Carry a tilting fan on a swivel servo's horn. The datum is the centre of the horn's top face, z along the swivel axis, y along the tilt axis at z = 65.5. The horn is 4 mm thick, with a 14 mm hub and one 8 mm arm reaching y = -26; M3 threads are at the centre and y = -16. The fan, centred at y = 4.5, sweeps 57 mm round the tilt axis. Its side stands at y = 42 by the axis; 28 mm and more from the axis, its cap and ties reach y = 46.5. It arrives with its 10 x 4 mm bearing at y = 45.5 to 49.5 on a 4.5 mm spacer, a 5.7 mm screw head beyond it to y = 51.2, and its tilt servo (case 22.8 x 12.2 mm, holes 27.8 mm apart, middle at z = 60.2) seated at y = -48.5. A keeper, a 22 x 5.4 mm bar at y = 51.4 with two 2.2 mm tapping screws 8.5 mm above and below the axis, then holds the bearing; it bears on that first, with its underside 8.6 mm from the axis. Two 2.5 mm cable ties hold leads along the base. Knocks reach 50 N at the fan's middle. Twenty a year, indoors.

Because the fan comes with bearing and servo already on it, both seats must open to the same side. So this is a U with a groove in one arm and a slot in the other, both with flared mouths. The groove's lips hold the bearing along the tilt axis. A round boss thickens that arm to 13 mm, which leaves 4.2 mm closed outside the pivot screw's head.

The arms are 27 x 7.5 mm. A 50 N knock taken by one arm gives 50 x 60 / 253 = 12 MPa at its root. The base is 8.5 mm thick: 3 mm for a pocket that keys the horn, 3 mm for a spacer and 2.5 mm to sink the centre screw's head. Cut through the pocket and the screw's bore, it sees about 19 MPa. The spacer lets the screw clamp metal, since PLA creeps.

Printed on its side in PLA, the U has layers that follow it round. The base's top stays 60 mm from the tilt axis, 3 mm outside the fan's sweep. The keeper's pilots are drilled afterwards.

The model, in FreeCAD:

```python
"""Yoke. The origin is on the swivel axis at the yoke's underside, 3 mm below the horn's top face. The fan, with its bearing and its tilt servo, slides in from -x: the bearing into a groove, the servo into a slot."""

import math

import FreeCAD as App
import Part
from FreeCAD import Vector

M2_HOLE = 2.4
M3_HOLE = 3.4
FIT = 0.3  # a side, round a bought part in a printed pocket
LEAD_IN = 0.5
WASHER_T = 0.5
SPACER_D, SPACER_L = 4.5, 3  # M3
PILOT_D = 1.7  # for a 2.2 tapping screw
HORN_HUB = 14
HORN_TIP = 8
HORN_REACH = 22
HORN_SCREW = 16
HORN_TOP = 20
YOKE_W, YOKE_H, YOKE_BAR, ARM_T, BASE_T = 112, 82, 27, 7.5, 8.5
YOKE_LIFT = 17  # its underside, measured like HORN_TOP from the face that the swivel servo's ears sit on
ARM_Y = YOKE_W / 2 - ARM_T  # inner faces of the arms
TILT_Z = YOKE_H - YOKE_BAR / 2
BOSS_D, BOSS_H, BOSS_GAP = 26.8, 5.5, 1
POCKET = HORN_TOP - YOKE_LIFT  # keys the yoke to the horn
CENTRE_BORE, CENTRE_SEAT = 7.6, POCKET + SPACER_L
BEARING_D = 10
BEARING_W = 4
BEARING_DEEP, BEARING_PLAY = WASHER_T + SPACER_L - BOSS_GAP, 0.2  # under the boss's face, and to each lip of its groove
PIVOT_SLOT_W, PIVOT_SLOT_DEEP = 7, 8.8  # for the pivot's spacer and screw head
KEEPER_L = 22
KEEPER_W = 5.4
KEEPER_SCREW = 8.5
KEEPER_SEAT, KEEPER_GAP, KEEPER_PILOT = 8.4, 0.2, 8  # its recess from the tilt axis; it bears on the bearing first
MICRO_L = 22.8
MICRO_W = 12.2
MICRO_HX = 27.8
MICRO_AXIS = 6.1
MICRO_MID = MICRO_AXIS - MICRO_L / 2
MICRO_HOLES = [MICRO_MID + i * MICRO_HX / 2 for i in (-1, 1)]
TIE_W, TIE_T = 2.5, 1
TIE_SLOT = (TIE_T + 1, TIE_W + 1)
BASE_TIE_Y, FAR_TIE_Y, BASE_BITE = -44, 38, 2.5  # through slots along the base's rear edge


def horn_outline(play=0.0):
    """The swivel horn's one arm, along -y."""
    hub, tip = HORN_HUB / 2 + play, HORN_TIP / 2 + play
    neck = -math.sqrt(hub**2 - tip**2)
    left, right = Vector(-tip, neck, 0), Vector(tip, neck, 0)
    end_left, end_right = Vector(-tip, -HORN_REACH, 0), Vector(tip, -HORN_REACH, 0)
    return Part.Face(Part.Wire([
        Part.Arc(left, Vector(0, hub, 0), right).toShape(),
        Part.LineSegment(right, end_right).toShape(),
        Part.Arc(end_right, Vector(0, -HORN_REACH - tip, 0), end_left).toShape(),
        Part.LineSegment(end_left, left).toShape(),
    ]))


def side_slot(r, mouth, y, depth):
    """A slot with a round end on the tilt axis, open to -x; mouth is half its width there."""
    top, bottom = Vector(0, y, TILT_Z + r), Vector(0, y, TILT_Z - r)
    arc = Part.Arc(bottom, Vector(r, y, TILT_Z), top).toShape()
    sides = Part.makePolygon([
        top,
        Vector(-YOKE_BAR / 2, y, TILT_Z + mouth),
        Vector(-YOKE_BAR / 2, y, TILT_Z - mouth),
        bottom,
    ])
    return Part.Face(Part.Wire([arc] + sides.Edges)).extrude(Vector(0, depth, 0))


BOSS_Y = ARM_Y - BOSS_H  # the boss's face
KEEPER_Y = ARM_Y + KEEPER_GAP + KEEPER_W / 2
KEEPER_SCREWS = [i * KEEPER_SCREW for i in (-1, 1)]

yoke = Part.makeBox(YOKE_BAR, YOKE_W, YOKE_H, Vector(-YOKE_BAR / 2, -YOKE_W / 2, 0))
yoke = yoke.cut(Part.makeBox(YOKE_BAR, 2 * ARM_Y, YOKE_H, Vector(-YOKE_BAR / 2, -ARM_Y, BASE_T)))
yoke = yoke.fuse(Part.makeCylinder(BOSS_D / 2, BOSS_H, Vector(0, ARM_Y, TILT_Z), Vector(0, -1, 0))).removeSplitter()
yoke = yoke.cut(side_slot(PIVOT_SLOT_W / 2, PIVOT_SLOT_W / 2, BOSS_Y, PIVOT_SLOT_DEEP))

# groove for the 623 bearing, wider at its mouth; its lips take thrust both ways
r = BEARING_D / 2
yoke = yoke.cut(side_slot(r, r + LEAD_IN, BOSS_Y + BEARING_DEEP - BEARING_PLAY, BEARING_W + 2 * BEARING_PLAY))

# recess for the keeper
keeper_l = KEEPER_L + 2 * FIT
yoke = yoke.cut(Part.makeBox(
    YOKE_BAR / 2, KEEPER_W + 2 * KEEPER_GAP, keeper_l,
    Vector(-KEEPER_SEAT - YOKE_BAR / 2, ARM_Y, TILT_Z - keeper_l / 2),
))
for z in KEEPER_SCREWS:
    yoke = yoke.cut(Part.makeCylinder(PILOT_D / 2, KEEPER_PILOT, Vector(-KEEPER_SEAT, KEEPER_Y, TILT_Z + z), Vector(1, 0, 0)))

# micro servo: holes 27.8 apart, and a slot with a flared mouth
half, mouth = MICRO_L / 2 + FIT, -YOKE_BAR / 2
outline = [
    (half, MICRO_W / 2 + FIT),
    (-half, MICRO_W / 2 + FIT),
    (-half, mouth + LEAD_IN),
    (-half - LEAD_IN, mouth),
    (half + LEAD_IN, mouth),
    (half, mouth + LEAD_IN),
]
points = [Vector(x, -YOKE_W / 2, TILT_Z + MICRO_MID + z) for z, x in outline]
yoke = yoke.cut(Part.Face(Part.makePolygon(points + points[:1])).extrude(Vector(0, ARM_T, 0)))
for z in MICRO_HOLES:
    yoke = yoke.cut(Part.makeCylinder(M2_HOLE / 2, ARM_T, Vector(0, -YOKE_W / 2, TILT_Z + z), Vector(0, 1, 0)))

yoke = yoke.cut(horn_outline(FIT).extrude(Vector(0, 0, POCKET)))

# the centre screw clamps the horn through a spacer, not through the plastic
yoke = yoke.cut(Part.makeCylinder(SPACER_D / 2 + 0.15, BASE_T))
yoke = yoke.cut(Part.makeCylinder(CENTRE_BORE / 2, BASE_T - CENTRE_SEAT, Vector(0, 0, CENTRE_SEAT)))
yoke = yoke.cut(Part.makeCylinder(M3_HOLE / 2, BASE_T, Vector(0, -HORN_SCREW, 0)))

# slots for the two ties that hold leads along the base
for y in (BASE_TIE_Y, FAR_TIE_Y):
    yoke = yoke.cut(Part.makeBox(*TIE_SLOT, BASE_T, Vector(BASE_BITE - YOKE_BAR / 2, y - TIE_SLOT[1] / 2, 0)))

result = yoke.removeSplitter()
Part.show(result)
```
